Ten housings a year are needed for an upright motor-driver board that must shed its heat, on the lowest deck of an open indoor robot with 134 mm of headroom. Measured from the housing's rear face and its middle, the board (140 x 86 x 1.6 mm) starts 6 mm forward on four clinched standoffs of 4.2 mm at x = -57 and 67, 37 mm above and below the board's middle, which is 49 mm above the deck; a soft pad of 60 x 24 mm and 3 W/mK fills the space behind its power transistors. Two M4 screws enter the deck at x = ±79.5, 18.5 mm forward, and must be reached from above; a separate lid closes the front, 28.6 mm forward.

One bent sheet can be housing, foot and heat sink together. I cut it from 2 mm 5052-H32, which bends at a 2 mm inside radius without cracking, and fold it twice into a back, a top and a foot.

It is 148 mm long and 98 high, which leaves 4 mm above and below the board. At 29 mm deep, its edges just cover the lid's.

The pad lies between the transistors and the back plate. Across 4 mm it costs 0.004 / (3 x 0.00144) = 0.9 K for each watt, and the plate spreads the heat from there. Black anodising helps it radiate.

The top would block a key over screws inside the box, so the foot has an 11 mm ear at each end with a 4.5 mm hole. The ears start 8 mm forward of the rear face, clear of the bend.

The part in FreeCAD (millimetres):

```python
"""Driver channel. Back plate, top and foot in one bent sheet, which is the heat sink too.

The origin is the middle of the rear face; z runs forward and y down, so the foot is at y = +49.
"""

import FreeCAD as App
import Part
from FreeCAD import Vector

CLEARANCE = {3: 3.4, 4: 4.5, 5: 5.5, 6: 6.6}  # ISO 273 medium
DRIVER_L = 148
DRIVER_H = 98
CHANNEL_T = 2
BEND_R = 2
EAR_L = 11
EAR_FROM = 8
BOARD_X = 3
BOARD_HOLES = [(BOARD_X + x, y) for x in (-60, 64) for y in (-37, 37)]
STANDOFF_D = 4.2
DRIVER_W = 29
EAR_HOLES = [(x * (DRIVER_L + EAR_L) / 2, (EAR_FROM + DRIVER_W) / 2) for x in (-1, 1)]


def bend(box, radius):
    """Round the two rear edges that run along x."""
    edges = [e for e in box.Edges if e.BoundBox.XLength > 1 and e.CenterOfMass.z < DRIVER_W / 2]
    return box.makeFillet(radius, edges)


outer = Part.makeBox(DRIVER_L, DRIVER_H, DRIVER_W, Vector(-DRIVER_L / 2, -DRIVER_H / 2, 0))
inner = Part.makeBox(
    DRIVER_L + 2 * EAR_L,
    DRIVER_H - 2 * CHANNEL_T,
    DRIVER_W,
    Vector(-DRIVER_L / 2 - EAR_L, -DRIVER_H / 2 + CHANNEL_T, CHANNEL_T),
)
channel = bend(outer, BEND_R + CHANNEL_T).cut(bend(inner, BEND_R))

foot_y = DRIVER_H / 2 - CHANNEL_T
ears = Part.makeBox(
    DRIVER_L + 2 * EAR_L,
    CHANNEL_T,
    DRIVER_W - EAR_FROM,
    Vector(-DRIVER_L / 2 - EAR_L, foot_y, EAR_FROM),
)
ears = ears.makeFillet(BEND_R, [e for e in ears.Edges if e.BoundBox.YLength > CHANNEL_T / 2])
channel = channel.fuse(ears).removeSplitter()

holes = [
    Part.makeCylinder(CLEARANCE[4] / 2, 3 * CHANNEL_T, Vector(x, foot_y - CHANNEL_T, z), Vector(0, 1, 0))
    for x, z in EAR_HOLES
]
holes += [
    Part.makeCylinder(STANDOFF_D / 2, 3 * CHANNEL_T, Vector(x, y, -CHANNEL_T))
    for x, y in BOARD_HOLES
]

result = channel.cut(holes)
Part.show(result)
```
